- Connects a gearmotor's shaft to a model-car wheel and sets how far out the wheel stands.
- Datum: gearbox mounting face, z = 0, outward positive.
- Shaft: 5.96 mm, tip at z = 22 with a 0.3 mm chamfer; a flat from z = 8 outward leaves 5.48 mm.
- A retaining clip on the shaft, 11 mm across, ends at z = 6.8 and must stay free.
- Wheel: hexagon socket for 12 mm across flats, from z = 32.9 to its floor at z = 38.9. An M4 screw on the axis enters by 7.7 mm from there.
- Torque: 2.06 N m at most, both directions. Wheel load 11.5 N, or 138 N in a hard landing.
- Must come off with hand tools when a drive is changed.
- Grit and dust; 8,000 a year.

The wheel's socket already asks for a 12 mm hexagon, so the part is cut from brass hexagon bar and keeps that section from end to end. A spanner can hold it, and C360 bores and taps cleanly.

It is 30 mm long, from z = 8.9 to the socket's floor, and clears the clip by 2.1 mm. The 6.00 mm bore is reamed 12.9 mm deep. There it meets a 5.8 mm drilling, whose edge stops the shaft's chamfer and so sets the wheel's position without a gauge.

Two M3 set screws, 4 and 10 mm from the inner end, press on the flat. The full hexagon gives each 3 mm of thread. At a stall, with the force at the edge of a 1 mm tip radius, each bears 2.06/(2 x 0.001) = 1030 N, about 44 MPa of shear in the thread.

The outer end is tapped M4 for 10 mm. Both ends are chamfered to 11.5 mm, so the hexagon finds its socket.

CAD program (build123d, mm):

```python
"""Coupler. Hexagon from end to end, so that a spanner holds it and the set screws have a diameter of thread.
Here z = 0 is the inner end, which stands 8.9 mm out from the gearbox mounting face."""

from build123d import *

CEILING = (Align.CENTER, Align.CENTER, Align.MAX)
DRILL_POINT = 0.3  # height of a 118 degree point, in diameters
LEAD_IN = 0.3
M3 = 3
M4 = 4
M4_PITCH = 0.7
SHAFT_D = 6
HEX_AF, COUPLER_L, COUPLER_END_D = 12, 30, 11.5
COUPLER_BORE_L, COUPLER_DRILL_D, COUPLER_DRILLED = 12.9, 5.8, 14.5  # the shaft seats at the end of the reamed bore
COUPLER_THREAD_L = 10
SET_SCREW_Z = (4, 10)


def turned(section, mode=Mode.ADD, at=(0, 0)):
    """Revolves a (radius, z) section about the upright through at, into the part being built."""
    with BuildSketch(Plane(origin=(*at, 0), x_dir=(1, 0, 0), z_dir=(0, -1, 0))) as sketch:
        Polygon(*section, align=None)
    return revolve(sketch.sketch, Axis((*at, 0), (0, 0, 1)), mode=mode)


def bore(at, z0, z1, d, lead=LEAD_IN):
    """A hole from z0 to z1, with a lead-in at its mouth z0."""
    way = 1 if z1 > z0 else -1
    turned([(0, z0), (d / 2 + lead, z0), (d / 2, z0 + way * lead), (d / 2, z1), (0, z1)], Mode.SUBTRACT, at)


end_r, drill_r, core_r = COUPLER_END_D / 2, COUPLER_DRILL_D / 2, (M4 - M4_PITCH) / 2
with BuildPart() as coupler:
    with BuildSketch():
        RegularPolygon(HEX_AF / 2, 6, major_radius=False)
    extrude(amount=COUPLER_L)
    turned([(0, 0), (end_r, 0), (end_r + COUPLER_L / 2, COUPLER_L / 2), (end_r, COUPLER_L), (0, COUPLER_L)], Mode.INTERSECT)  # chamfers the corners
    bore((0, 0), 0, COUPLER_BORE_L, SHAFT_D)
    turned([(0, 0), (drill_r, 0), (drill_r, COUPLER_DRILLED), (0, COUPLER_DRILLED + DRILL_POINT * COUPLER_DRILL_D)], Mode.SUBTRACT)
    with Locations((0, 0, COUPLER_L)):
        CounterBoreHole(core_r, M4 / 2, COUPLER_THREAD_L)
    with Locations(Plane.XZ), Locations([(0, z) for z in SET_SCREW_Z]):
        Cylinder(M3 / 2, HEX_AF, align=CEILING, mode=Mode.SUBTRACT)

result = coupler.part
```
